We need a finger grip for a small plug that fitters push in with the thumb and pull out with two fingertips. It goes onto a plastic core that already exists, and must not come off it.

From the grip's underside, the core is 6 mm across up to 3.3 mm, narrows in a smooth curve to 2.6 mm at 9.7 mm, and widens to a rounded 4.3 mm head that ends at 14.8 mm. The underside rests on a 7.4 mm collar. No live metal reaches the core's surface.

Plugs stand side by side 12 mm apart, so stay within 11 mm of width. A cover closes 20.8 mm above the underside.

Expect 25 N of thumb push, a 60 N pull when a plug jams, and a 30 N sideways knock near the top. The plastic must be V-0. Volume is 50,000 a year.

The core's head is wider than its waist, so a rigid grip slid over it couldn't fill the waist and lock. I mould the grip round it in PA6 V-0, and the shape does the locking.

The outside is 10 mm across and 17.6 mm high. A hollow waist of 5.1 mm lets fingertips in by 2.45 mm from the front and back of the row, and a half-round rim of 1.1 mm radius gives them an edge to pull on. The thumb gets a flat dish, 1 mm deep, with 1.8 mm of plastic between it and the core.

The waist follows the core's curve. The wall is 1.25 mm there and 2 mm round the base, so there is no thick lump to sink. A 30 N knock at the rim acts 8 mm above the weakest section, just below the waist. The shell alone sees 18 MPa there, against about 55 MPa at yield.

The waist needs two side splits in the mould, and the dish forms in the fixed half.

The model, in build123d:

```python
"""Grip."""

from build123d import *

LENGTH = 51
CORNER_R = 0.3  # moulded corner of the dish
SHAFT_L = 25.2  # below the collar
COLLAR_L = 8.2
CORE_D = 6  # shuts the pin's end in, so that no joint leads from live metal to the fingers
CORE_WAIST_D = 2.6
CORE_HEAD_D = 4.8  # locks the grip on
CORE_L = 14.8
CORE_R = 0.5
GRIP_Z = SHAFT_L + COLLAR_L
GRIP_L = LENGTH - GRIP_Z
GRIP_D = 10
BASE_H = 3.3
WAIST_D = 5.1
WAIST_H = 9.7
RIM_R = 1.1
RIM_UNDER = 40  # degrees below its widest line, where the rim runs into the waist
DISH_DEPTH = 1


def core_section():
    """The collar's waisted core, over which the grip is moulded."""
    with BuildSketch() as section:
        with BuildLine():
            Polyline((CORE_HEAD_D / 2, CORE_L), (0, CORE_L), (0, 0), (CORE_D / 2, 0), (CORE_D / 2, BASE_H))
            ThreePointArc((CORE_D / 2, BASE_H), (CORE_WAIST_D / 2, WAIST_H), (CORE_HEAD_D / 2, CORE_L))
        make_face()
        fillet([v for v in section.vertices() if min(v.X, v.Y) > CORE_R], CORE_R)
    return section.sketch


rim = Vector(GRIP_D / 2 - RIM_R, GRIP_L - RIM_R)
under_rim = rim + Vector(RIM_R, 0).rotate(Axis.Z, -RIM_UNDER)
dish = GRIP_L - DISH_DEPTH
with BuildPart() as grip:
    with BuildSketch(Plane.XZ) as profile:
        with BuildLine():
            Polyline(under_rim, (rim.X, dish), (0, dish), (0, 0), (GRIP_D / 2, 0), (GRIP_D / 2, BASE_H))
            ThreePointArc((GRIP_D / 2, BASE_H), (WAIST_D / 2, WAIST_H), under_rim)
        make_face()
        with Locations(rim):
            Circle(RIM_R)
        fillet(profile.vertices().sort_by_distance((0, dish))[1], CORNER_R)
        add(core_section(), mode=Mode.SUBTRACT)
    revolve(axis=Axis.Z)

result = grip.part
```
